- Turns a hand knob's rotation into the movement that sets a rice sheet's thickness.
- Datum: the axis of an M8 × 1 left-hand lead screw. It lies 43 mm outside a flat frame plate and parallel to it.
- The screw's collar and clip stand 36.5 mm apart and must stop the nut after 10.5 mm of travel.
- A 10 mm steel pin sticks 12 mm out of the frame, square to it. The nut moves it along the screw. As it moves, the pin's centre rises from 1 to 6 mm above the screw's axis.
- The pin pushes along the screw with up to 370 N if the rollers jam.
- Nothing else keeps the nut from turning with the screw.
- Dry housing, no regular oiling.
- 200 a year.

It has to run on a steel screw without oil, so I choose acetal. It is routed from plate and tapped left-hand. The stops are 36.5 mm apart and the travel is 10.5 mm, which makes the body 26 mm long, all of it thread.

A fork reaches from the screw to within 0.2 mm of the frame. Its flat end slides along the plate, and that keeps the nut from turning. The slot is 10.06 mm wide for the 10 mm pin, and open above and below so that the pin can rise. At 24 mm high, the fork covers the pin over its whole path.

Each prong is 8 mm thick. With 370 N acting 10.9 mm from the slot's root, the bending stress is 370 × 10.9 / 254 = 16 MPa, about a quarter of what acetal stands.

The model, in CadQuery:

```python
"""Adjust nut. Its fork takes the 10 mm pin, and slides on the frame plate so that it can't turn. The lead screw runs along y."""

import cadquery as cq

DIAL_X = 181
BAY = 133
FRAME_T = 5
OUTSIDE = BAY + FRAME_T
NUT_HALF = 13
NUT_H = 24

tip, root = OUTSIDE + 0.2 - DIAL_X, OUTSIDE + 17 - DIAL_X

fork = (
    cq.Workplane("XY", origin=(tip, 0, 0))
    .box(root - tip, 2 * 5.03, NUT_H, centered=(False, True, True))
    .edges("|Z and >X")
    .fillet(4.5)
)
screw_hole = cq.Workplane("XZ").circle(8 / 2).extrude(2 * NUT_HALF, both=True)

nut = (
    cq.Workplane("XY", origin=(tip, 0, 0))
    .box(10 - tip, 2 * NUT_HALF, NUT_H, centered=(False, True, True))
    .edges("|Z and >X")
    .fillet(2)
    .cut(fork)
    .cut(screw_hole)
)

result = nut
```
